A wheel-carrying link of a rover, 12.7 mm thick, swings on a plain 5.97 mm stainless pin midway between two plates 25.4 mm apart, up to about 30 degrees each way, slowly and in dusty air. Two equal bearings per link, one pressed in from each flank, have to carry it and keep it centred; the link can take a bore of up to 12 mm. A wheel may be pushed sideways with 40 N at the ground, 84 mm below the pin and 111 mm ahead of it, and nobody will oil the joint often. Four are used a year.

Slow swinging through a small angle suits a plain bearing better than balls. Phosphor bronze runs well on stainless steel and survives poor lubrication.

The side push acts 139 mm from the pin and makes 40 N x 139 mm = 5.6 N m, which tries to tilt the link on its pin. Length resists that, so the flange is 6.2 mm thick and serves as bearing and spacer at once. Two bushes then guide the pin over nearly the whole gap. Across both flanges the link measures 25.1 mm, which leaves 0.3 mm between the plates.

The pressed part is also 6.2 mm long, so two of them leave 0.3 mm between their ends inside the link and cannot meet before the flanges seat. It is 9.04 mm across for a 9 mm bore, with a 0.4 mm lead-in. The bore is turned to 6.02 mm and closes to about 6.00 when pressed. The flange is 12 mm across. Seat, flange and bore come from one chucking, so they are concentric.

The model, in CadQuery:

```python
"""Bogie bush."""

import cadquery as cq

BUSH_D, BUSH_L, BUSH_FLANGE_D, BUSH_FLANGE_T = 9, 6.2, 12, 6.2
PIN_D = 6
BUSH_BORE = PIN_D + 0.02  # it closes to about 6.00 when the bush is pressed in, 0.03 over the 5.97 pin

BUSH_OUTSIDE = [(BUSH_D / 2 - 0.4, -BUSH_L), (BUSH_D / 2 + 0.02, 0.4 - BUSH_L), (BUSH_D / 2 + 0.02, 0), (BUSH_FLANGE_D / 2, 0), (BUSH_FLANGE_D / 2, BUSH_FLANGE_T)]

result = (
    cq.Workplane("XZ")
    .polyline([(BUSH_BORE / 2, -BUSH_L), *BUSH_OUTSIDE, (BUSH_BORE / 2, BUSH_FLANGE_T)])
    .close()
    .revolve(360, (0, 0), (0, 1))
)
```
